The supply cable of a prosthetic hand comes up from the wrist through two aluminium plates. Their hole has hard edges, and the cable moves each time the wrist bends, up to 40° each way. A lining is needed.

Requirements, measured up from the underside of the lower plate:
- The hole is 6.0 mm across and runs straight through both plates, from 0 to 7 mm.
- The cable is a bundle of four PTFE-insulated wires, about 2.5 mm thick, without plugs when it is threaded.
- Nothing may stand out below 0, where the wrist's springs move.
- A cover lies over the upper plate, with its underside at 8.2 mm.
- The foot of the hand's frame stands on the upper plate, 3.7 mm from the hole's axis.
- The lining must stay put when the cable is pulled either way by hand.
- 200 a year.

This part only keeps wire insulation off aluminium edges, so it should be smooth and softer than the plates. Acetal does that and turns cleanly from bar in one go.

The body is 6.06 mm across, a 0.06 mm press in the 6.0 mm hole, and a short taper at its lower end starts it straight. It is 7 mm long below its flange, so it lines both plates and ends flush with the lower one.

The bore is 5 mm, twice the cable's thickness. The bundle can shift as the wrist bends, and the wall is still 0.53 mm. The cable bends over both mouths of the bore as the wrist moves, and square corners there could cut into its soft PTFE, so both have a 0.3 mm radius. The lower end has just enough room for it: of the 0.38 mm between bore and taper, 0.08 mm stays flat.

A flange 7.2 mm across and 0.8 mm thick rests on the upper plate. It stops the bush from being drawn down through the hole and covers the upper edge. It leaves 0.4 mm under the cover and 0.1 mm beside the frame's foot, so it can't be wider. Against an upward pull the press fit holds alone.

The part in CadQuery (millimetres):

```python
"""Cable bush. Lines the loom's hole through the wrist plate and the platform"""

import cadquery as cq

PLATFORM_TOP = 7
CABLE_HOLE_D = 6
MOUTH_R = 0.3  # the moving cable bends over both mouths of the bore


def bush_profile(bore, d, z0, flange_d, z1, z2):
    return [(bore / 2, z0), (d / 2 - 0.15, z0), (d / 2, z0 + 0.3), (d / 2, z1), (flange_d / 2, z1), (flange_d / 2, z2), (bore / 2, z2)]


CABLE_BUSH = bush_profile(5, CABLE_HOLE_D + 0.06, 0, 7.2, PLATFORM_TOP, PLATFORM_TOP + 0.8)

bush = (
    cq.Workplane("XZ")
    .polyline(CABLE_BUSH)
    .close()
    .revolve(360, (0, 0, 0), (0, 1, 0))
    .edges("%CIRCLE")
    .edges(cq.selectors.RadiusNthSelector(0))
    .fillet(MOUTH_R)
)

result = bush
```
